A small servo motor in a robot's forearm drives the wrist by a toothed belt of fixed length. This part mounts the motor and lets the belt be tightened.

Datum: the motor's axis, x along the forearm away from the wrist, y up.

- Motor: 60 mm square flange 7.5 mm thick, 50 mm pilot 3 mm high, four M4 screws on a 70 mm circle at 45°, put in from the motor's side.
- The part lies on a machined ledge that reaches from y = −56 to +50. The motor hangs through an opening from y = −38 to +36.
- Ledge threads: M4 at x = ±17, y = −43.7 and +42.3.
- Another motor's mount begins at x = 32.
- The belt leaves toward the wrist, 14.8° off the x direction. Centre distance is 312 mm; working pull reaches 39 N.
- 400 a year.

To tighten the belt, the motor must move along the forearm and then stay put. I do that with slots in a flat plate, which is cheaper than an idler and adds no bearing.

The four slots are 4.5 mm wide, with end centres 4 mm apart, and run along x. That is within 14.8° of the belt, so 97% of the movement goes into its centre distance. The plate is 61 mm wide, which leaves 1.5 mm toward the next mount for tightening.

It is 100.5 mm high and rests on the ledge above and below the opening. The pilot hole is 50.3 mm. The motor screws enter from the motor's side, so their holes are tapped M4 in the plate itself. At 5 mm it gives M4 × 12 screws six turns and is deeper than the pilot.

Mild steel holds those threads well. The plate is laser cut, tapped, tumbled and blackened.

The part in CadQuery (millimetres):

```python
"""J5 motor plate."""

import math
import cadquery as cq

CLEAR = {3: 3.4, 4: 4.5, 5: 5.5, 6: 6.6, 8: 9, 10: 11, 12: 13.5, 14: 15.5}

# J5 motor
PILOT, PCD, SCREW = 50, 70, 4

# J5 belt, with equal pulleys
BELT_PITCH, BELT_TEETH, PULLEY_TEETH = 3, 256, 48
BELT_CENTRES = (BELT_TEETH - PULLEY_TEETH) * BELT_PITCH / 2

MOTOR_PLATE_T = 5
BELT_ANGLE, PLATE_SCREW_Z = 14.8, (36, 122)
J5_MOTOR_Z = BELT_CENTRES * math.sin(math.radians(BELT_ANGLE))
J5_PLATE_SCREWS = [(dx, z - J5_MOTOR_Z) for dx in (-17, 17) for z in PLATE_SCREW_Z]

half, corner = 30.5, 5
bottom = PLATE_SCREW_Z[0] - 8 - J5_MOTOR_Z
top = PLATE_SCREW_Z[1] + 6.5 - J5_MOTOR_Z

blank = (
    cq.Workplane("XY")
    .center(0, (bottom + top) / 2)
    .rect(2 * half, top - bottom)
    .extrude(MOTOR_PLATE_T)
    .edges("|Z")
    .fillet(corner)
)

# The motor's pilot hole and slots in which the plate slides to tension the belt
blank = (
    blank.faces(">Z")
    .workplane(origin=(0, 0, 0))
    .hole(PILOT + 0.3)
    .pushPoints(J5_PLATE_SCREWS)
    .slot2D(4 + CLEAR[4], CLEAR[4])
    .cutThruAll()
)

# motor screws
result = (
    blank.faces(">Z")
    .workplane(origin=(0, 0, 0))
    .polarArray(PCD / 2, 45, 360, 4)
    .hole(SCREW)
)
```
